- The face of a robot arm to which grippers are bolted: ISO 9409-1-40-4-M6, with four M6 on a 40 mm circle, a 6 mm dowel hole on that circle, a 50 mm h8 pilot and a 25 mm recess.
- Datum: the end face of the output hub, 68 mm across. The tool face is 12 mm ahead of it.
- The hub has a 25 mm spigot, 4 mm high, and eight M3 threads on a 59 mm circle, the first at 22.5°.
- Six screw heads stand 1.2 mm proud of the hub, within 20.5 mm of the axis.
- A 4 mm dowel stands 6 mm proud, 17 mm from the axis, opposite the tool's dowel hole.
- 38 N m of twist and 51 N m of tilt at peak.
- Coolant and oil mist; grippers are changed often.
- The fitter must see the flange's zero angle. The wrist's fixed neck, 83 mm across, ends 1 mm behind the datum; a notch in its rim marks where the tool's dowel hole stands at zero.
- 600 a year.

Grippers come and go, so the threads and pilot must not wear. That points to steel: C45, turned in two set-ups, drilled, and nickel-plated against coolant.

The disc is 80 mm across and 7 mm thick, and the pilot adds 5 mm. One 25 mm bore runs right through. Its rear end centres on the hub's spigot and its front end is the gripper's recess, so both share one axis.

A relief 49 mm across and 1.5 mm deep clears the screw heads by 0.3 mm. The M6 threads are still 10.5 mm long. Eight M3 screws in counterbores hold the twist by friction: 38 / 0.0295 = 1.3 kN, or 161 N each.

The hub's dowel stands in a slot 0.8 mm longer than itself, pointing at the axis. It sets the angle without fighting the spigot. A small notch in the rim marks zero.

CAD program (CadQuery, mm):

```python
"""Tool flange. ISO 9409-1-40-4-M6.

z runs forward along the flange's axis, J6, from the wrist's centre: the hub's end face lies at z = 85, the tool face at z = 97.
"""

import cadquery as cq

FLANGE = 97
LEAD = 0.5  # lead-in chamfers
CLEAR = 3.4
COUNTERBORE = 6.5
DOWEL_PLAY = 0.4  # a dowel that only clocks a piece stands in a slot, so far from each end
HUB_END, FLANGE_D, FLANGE_DISC = 85, 80, 92
HEAD_ROOM_D, HEAD_ROOM = 49, HUB_END + 1.5  # in the tool flange's back, over the heads of the hub's screws
TOOL_THREAD, TOOL_PILOT, TOOL_RECESS = 6, 50, 25  # ISO 9409-1-40-4-M6
TOOL_DOWEL = (0, 20)
TOOL_PILOT_FIT = 0.01  # off the pilot's radius: the middle of h8
FLANGE_DOWEL = (4, 18)
FLANGE_DOWEL_AT = [(0, -17)]
FLANGE_SLOT_DEEP = 5.5
NOTCH_D, NOTCH_DEEP, NOTCH_LENGTH = 3, 1, 7

recess, rim, pilot = TOOL_RECESS / 2, FLANGE_D / 2, TOOL_PILOT / 2 - TOOL_PILOT_FIT

# Half of the section, (r, z), to revolve about z
profile = [
    (recess, HEAD_ROOM + LEAD), (recess + LEAD, HEAD_ROOM),
    (HEAD_ROOM_D / 2, HEAD_ROOM), (HEAD_ROOM_D / 2, HUB_END),
    (rim - LEAD, HUB_END), (rim, HUB_END + LEAD),
    (rim, FLANGE_DISC - 1), (rim - 1, FLANGE_DISC),
    (pilot, FLANGE_DISC),
    (pilot, FLANGE - LEAD), (pilot - LEAD, FLANGE),
    (recess + LEAD, FLANGE), (recess, FLANGE - LEAD),
]

flange = cq.Workplane("XZ").polyline(profile).close().revolve(360, (0, 0, 0), (0, 1, 0))

# Screws to the hub
flange = (
    flange.copyWorkplane(cq.Workplane("XY", origin=(0, 0, FLANGE_DISC)))
    .polarArray(59 / 2, 22.5, 360, 8)
    .cboreHole(CLEAR, COUNTERBORE, 3.2)
)

# Tool holes and the tool's dowel
flange = (
    flange.copyWorkplane(cq.Workplane("XY", origin=(0, 0, FLANGE)))
    .polarArray(20, 45, 360, 4)
    .hole(TOOL_THREAD)
    .pushPoints([TOOL_DOWEL])
    .hole(TOOL_THREAD)
)

# A slot that points to the axis: it fits its dowel across, and leaves it free along
flange = flange.cut(
    cq.Workplane("XY", origin=(0, 0, HEAD_ROOM))
    .pushPoints(FLANGE_DOWEL_AT)
    .slot2D(FLANGE_DOWEL[0] + 2 * DOWEL_PLAY, FLANGE_DOWEL[0], 90)
    .extrude(FLANGE_SLOT_DEEP)
)

# J6's origin notch, on top of the rim
flange = flange.cut(
    cq.Workplane("XY", origin=(0, 0, FLANGE_DISC))
    .pushPoints([(0, FLANGE_D / 2 + NOTCH_D / 2 - NOTCH_DEEP)])
    .circle(NOTCH_D / 2)
    .extrude(-NOTCH_LENGTH)
)

result = flange
```
